Round dummy access cover for the rear plate of a 1/16 tank. It does nothing but look right and survive knocks.

- It lies on a flat painted plate. An M2 screw comes through the plate at the cover's centre and stands 4 mm out of it.
- The plate, 4 mm thick, has one 2 mm hole 16.5 mm above the centre, to keep the cover upright.
- Neighbouring fittings leave a circle of 19.8 mm radius.
- A jack lies across the lower part, from 6.5 mm off the centre outward; its underside is 4.2 mm high.
- Scale look: stepped disc, central boss, an outer ring of eight bolts and an inner ring of four. No fastener of ours may show.
- It gets wet and dusty. 1,000 a year.

The twelve bolt heads and the steps are what the buyer sees, and a die gives them all at once, so this is an A380 casting, painted like the hull.

The disc is 38 mm across, 0.8 mm inside the free circle. It rises in steps toward the centre. The jack limits the step at 6.6 mm radius: an edge 4.4 mm high would foul the jack's corner by 0.2 mm. I keep the edge at 3.9 mm and let the step slope up from there, so that it is 3.94 mm high under the corner and clears it by 0.26 mm. One inner bolt head lies under the jack too. At 4.1 mm it would have only 0.1 mm to spare, which paint can fill, so all four end at 3.9 mm and leave 0.3 mm.

The screw decides the middle. It needs 4 mm of thread, and with run-out and drill point the hole is 6 mm deep. The boss is 8.3 mm high, so the hole stays blind.

Solid, the middle would be a thick lump that shrinks and sinks. I core it from behind between 2.6 and 14 mm radius, which leaves a small column for the screw and a flat outer rim to sit on the plate. A single cast peg, 2.8 mm long, stops the cover turning on its screw.

CAD program (CadQuery, mm):

```python
"""Access cover."""

import cadquery as cq

PITCH = {2: 0.4, 2.5: 0.45, 3: 0.5, 4: 0.7}  # ISO metric coarse
PLATE = 4
ACCESS_FACE = [(19, 0), (18.9, 2.2), (14.4, 2.4), (14, 3), (7, 3.2), (6.6, 3.9), (4.9, 4.6), (4.6, 7), (3.4, 8), (0, 8.3)]  # the edge at 6.6 and the inner bolts pass under the jack, which begins 4.2 up
ACCESS_BOLTS = ((16.6, 8, 2.4, 2.3, 1.2, 22.5), (10.5, 4, 2, 3.1, 0.8, 20))
ACCESS_BACK = [(0, 0), (2.6, 0), (2.8, 3.4), (4.4, 3), (5.4, 1.2), (13.6, 1), (14, 0)]
PEG = (2, 2.8)  # locates a fitting in the plate
POINT = 0.3  # length of a 118 degree drill point, in diameters


def tapped(size, engaged):
    """A tapped hole for a screw that goes in this far."""
    pitch = PITCH[size]
    thread = round(engaged + 2 * pitch, 1)
    d = round(size - pitch, 2)
    depth = round(thread + 1.5 * pitch + POINT * size, 1)
    return spin([(0, 0), (size / 2, 0), (size / 2, thread), (d / 2, thread), (d / 2, depth - POINT * d), (0, depth)])


def spin(profile):
    """Revolves (radius, height) points about Z."""
    return cq.Workplane("XZ").polyline(profile).close().revolve(360, (0, 0, 0), (0, 1, 0))


def bolt_heads(radius, count, d, level, height, start=0):
    """A ring of cast bolt heads."""
    head = cq.Solid.makeCone(d / 2 + 0.05, d / 2 - 0.25, height + 0.3)
    return (
        cq.Workplane("XY", origin=(0, 0, level - 0.3))
        .polarArray(radius, start, 360, count)
        .eachpoint(lambda loc: head.moved(loc))
    )


def pegs(places):
    peg = cq.Solid.makeCone(PEG[0] / 2 - 0.1, PEG[0] / 2 - 0.03, PEG[1])
    return (
        cq.Workplane("XY", origin=(0, 0, -PEG[1]))
        .pushPoints(places)
        .eachpoint(lambda loc: peg.moved(loc))
    )


ACCESS_PEGS = ((0, 16.5),)

cover = spin(ACCESS_FACE + ACCESS_BACK)
for ring in ACCESS_BOLTS:
    cover = cover.union(bolt_heads(*ring))
cover = cover.union(pegs(ACCESS_PEGS))
cover = cover.cut(tapped(2, 8 - PLATE))

result = cover
```
